With this dial the owner sets a mower's cutting height in five steps over 240°. It sits on a spindle above a flat deck, the datum for heights. The spindle has a shoulder at 6.2 mm and above it a key to 13.8 mm: 14 mm round, with two flats 8 mm apart and a third flat 5.2 mm from the axis. A 3.9 mm screw in the key's end, with a 12 mm washer, clamps the dial's hub down on the shoulder. A 6 mm ball, pushed up with 8 N, stands 28 mm behind the axis. Two shoulders on the deck, between radii 23.5 and 32.5, are there to end the travel. The cutter's weight turns the spindle back with 0.1 N m, which the dial must resist. Fingers reach it through a window 114 mm wide and 90 long; a hood leaves 20 mm above the deck. Sun, rain and clippings; 30,000 a year.

The ball alone has to hold the cutter, so the dial's underside has five cones at 28 mm radius, 60° apart. With flanks of 32°, 8 N gives 8 × tan 32° × 28 = 0.14 N m before friction, more than the 0.1 it must hold, and still easy to turn.

At 72 mm across, the dial leaves 21 mm for a finger at each side of the window. Twelve shallow flutes give grip with wet hands. It ends 17 mm above the deck, under the hood.

The hub's hole repeats the spindle's three flats. Two of them drive, and the third lets the dial go on one way only, so its pointer can't be fitted wrong. A rib underneath meets the deck's shoulders at both ends of travel.

It is moulded in ASA for the sun. The floor is 3.2 mm thick, with six ribs from hub to rim, and a skirt reaches down to 1 mm above the deck to keep clippings from the ball.

The model, in build123d:

```python
"""Dial. Its axis is z, and y points forward. Heights count from the ground, so the deck lies at z = 201."""

import math
from build123d import *

DRAFT, PIN_DRAFT = 1, 0.55  # degrees, on bosses and blocks, and on core pins
TURRET_Z = 201
HEIGHT_TRAVEL = 40
SETTINGS = 5
LEAD = 60
DIAL_Z = 207
DIAL_R = 36
DETENT_R = 28
DIAL_TURN = HEIGHT_TRAVEL / LEAD * 360
SETTING_ANGLES = [DIAL_TURN * (k / (SETTINGS - 1) - 0.5) for k in range(SETTINGS)]
DIAL_STOP = (23.5, 32.5)
DIAL_STOP_T = 3.4


def tan(degrees):
    return math.tan(math.radians(degrees))


def polar(r, degrees):
    return r * math.cos(math.radians(degrees)), r * math.sin(math.radians(degrees))


def tiers(*wires):
    return Solid.make_loft(wires, ruled=True)


def turned(*points):
    """A solid of revolution about z, from points (radius, z)."""
    return Solid.revolve(Face(Wire.make_polygon([(r, 0, z) for r, z in points])), 360, Axis.Z)


def boss(r, root, tip, draft=DRAFT):
    """A drafted peg of radius r at its tip."""
    return turned((0, root), (r + abs(tip - root) * tan(draft), root), (r, tip), (0, tip))


def rib(x0, x1, t, root, tip, draft=0.6):
    """A drafted wall along x, t thick at its tip."""
    grow = abs(tip - root) * tan(draft)
    return tiers(*(Wire.make_polygon([(x0 - g, -t / 2 - g, z), (x1 + g, -t / 2 - g, z), (x1 + g, t / 2 + g, z), (x0 - g, t / 2 + g, z)]) for z, g in ((root, grow), (tip, 0))))


def double_d(r, flats, root, tip, draft=PIN_DRAFT):
    """A round with two flats, of these sizes at its tip."""
    with BuildPart() as shape:
        add(boss(r, root, tip, draft))
        add(Rot(0, 0, 90) * rib(-2 * r, 2 * r, flats, root, tip, draft), mode=Mode.INTERSECT)
    return shape.part


DIAL_KEY_R, DIAL_FLATS, DIAL_HEEL, DIAL_HUB_Z = 7, 8, 5.2, 215
DIMPLE, DIMPLE_FLANK, BALL_R = 0.8, 32, 3
BALL_Z = DIAL_Z + 0.2 + DIMPLE - BALL_R


def dial_key(play, root, tip):
    """Two flats drive, and a third lets the dial on one way only."""
    return double_d(DIAL_KEY_R + play, DIAL_FLATS + 2 * play, root, tip) & Pos(0, 10 - DIAL_HEEL) * rib(-10, 10, 20 + 2 * play, root, tip, PIN_DRAFT)


z, top, r = DIAL_Z + 0.2, DIAL_Z + 11, DIAL_R
with BuildPart() as dial:
    add(turned((0, z), (r - 2.5, z), (r - 2.3, TURRET_Z + 1), (r + 0.1, TURRET_Z + 1), (r - 0.3, top - 1), (r - 1.2, top), (r - 3.2, top), (r - 3.5, z + 3.2), (0, z + 3.2)))
    add(double_d(DIAL_KEY_R + 2.7, DIAL_FLATS + 5.6, z + 1, DIAL_HUB_Z, DRAFT))
    add([*(Rot(0, 0, 30 + 60 * k) * rib(DIAL_KEY_R + 0.4, r - 2, 2, z + 1, top - 3.5) for k in range(6)), Rot(0, 0, 90) * rib(DIAL_STOP[0], r - 2, DIAL_STOP_T - 0.1, z + 1, TURRET_Z + 1.5)])
    add([*(Pos(*polar(r + 3.2, 15 + 30 * k)) * boss(4.2, top + 1, z) for k in range(12)), Rot(0, 0, 90) * rib(r - 5, r + 1, 1.2, top + 1, top - 0.6, 5)], mode=Mode.SUBTRACT)  # flutes and pointer
    with Locations(*((*polar(DETENT_R, 270 + a), BALL_Z) for a in SETTING_ANGLES)):
        apex = BALL_R / math.cos(math.radians(DIMPLE_FLANK))
        add(turned((0, 2), ((apex - 2) / tan(DIMPLE_FLANK), 2), (0.3 / tan(DIMPLE_FLANK), apex - 0.3), (0, apex - 0.3)), mode=Mode.SUBTRACT)
    add(dial_key(0.03, z - 1, top), mode=Mode.SUBTRACT)

result = dial.part
```
